This shaft turns the drive wheel of a spray cart. Distances are from the cart's centre plane, outward.

- Gearbox: hollow output, bore 25 mm, from 84 to 188 mm, with an 8 mm keyway.
- Two 6206 bearings (30 × 62 × 16 mm) at 196 to 212 and 256 to 272 mm.
- A loose ring from 272 to 278 mm, then the wheel hub, bore 30 mm with an 8 mm keyway, from 278 to 318 mm. An M10 bolt and washer on the hub's outer face must clamp hub and ring against the bearing.

Peak torque is 85 N m, in both directions. The wheel load reaches 2 kN at 311 mm. The wheel end is splashed with fertiliser, and the hub must come off for service. 120 a year.

The shaft has to carry a wheel outside its bearings and pass 85 N m from a smaller bore. I make it from 304, since its end stands in fertiliser splash, and 217 mm long.

A 38 mm collar between the bearings, from 212 to 256 mm, sets their spacing and takes the hub bolt's clamping force. The bearing seats are ground to 30.01 mm for a tight fit. The hub seat is 29.98 mm, so the wheel slides off. The shaft ends 1 mm short of the hub's face, so the washer presses on the hub and not on the shaft.

At the outer bearing 2,000 N × 47 mm = 94 N m gives 35 MPa. The 25 mm tail is weakest in torsion: counted as 21 mm round under its 4 mm deep keyway, it sees 47 MPa. The keyways are 50 mm long in the gearbox and 32 mm in the hub.

It is turned from both ends, the keyways are milled, and the seats are ground between centres.

The part in CadQuery (millimetres):

```python
"""Drive shaft."""

import cadquery as cq

WEB_Y = 318
SHAFT_D, SHAFT_COLLAR, SHAFT_TAIL, SHAFT_Y = 30, 38, 25, (100, WEB_Y - 1)
BEARING_SEAT, HUB_SEAT = SHAFT_D + 0.01, SHAFT_D - 0.02  # ground: k5 under the bearings, a slip fit in the hub
KEY_W = 8
KEY_H = 7
KEY_SUNK = 4
HUB_KEY, GEAR_KEY = (296, 32), (140, 50)  # middle, length
DRIVE_BEARING = (30, 40, 62, 16)  # 6206: bore, inner ring, outside, width
DRIVE_BEARING_Y = (196, 256)
NOSE_Y = DRIVE_BEARING_Y[1] + DRIVE_BEARING[3]
CARRIER_Y = (184, 194)


def turned(*points):
    """The half section through (diameter, z) points, revolved about Z."""
    return cq.Workplane("XZ").polyline([(d / 2, z) for d, z in points]).close().revolve(360, (0, 0), (0, 1))


def chamfered(d, z, toward, way=1, c=0.5):
    """Two profile points that break the edge at (d, z); toward: the way along z into the piece; way: 1 outside, -1 in a bore."""
    return [(d - 2 * c * way, z), (d, z + c * toward)][::toward]


COLLAR_Y = (DRIVE_BEARING_Y[0] + DRIVE_BEARING[3], DRIVE_BEARING_Y[1])
SHAFT_OUTSIDE = [*chamfered(SHAFT_TAIL - 0.02, SHAFT_Y[0], 1, c=1), (SHAFT_TAIL - 0.02, CARRIER_Y[1] - 2), *chamfered(BEARING_SEAT, CARRIER_Y[1] - 2, 1, c=1),
                 (BEARING_SEAT, COLLAR_Y[0]), (SHAFT_COLLAR, COLLAR_Y[0]), (SHAFT_COLLAR, COLLAR_Y[1]), (BEARING_SEAT, COLLAR_Y[1]),
                 (BEARING_SEAT, NOSE_Y), (HUB_SEAT, NOSE_Y), *chamfered(HUB_SEAT, SHAFT_Y[1], -1, c=1)]
END_THREAD = 28

shaft = turned((0, SHAFT_Y[0]), *SHAFT_OUTSIDE, (0, SHAFT_Y[1]))
for d, (middle, length) in ((SHAFT_D, HUB_KEY), (SHAFT_TAIL, GEAR_KEY)):
    keyway = cq.Workplane("YZ", origin=(d / 2 - KEY_SUNK, 0, middle)).slot2D(length, KEY_W, 90).extrude(KEY_H)
    shaft = shaft.cut(keyway)
shaft = shaft.cut(cq.Workplane("XY", origin=(0, 0, SHAFT_Y[1])).circle(10 / 2).extrude(-END_THREAD))  # M10

result = shaft
```
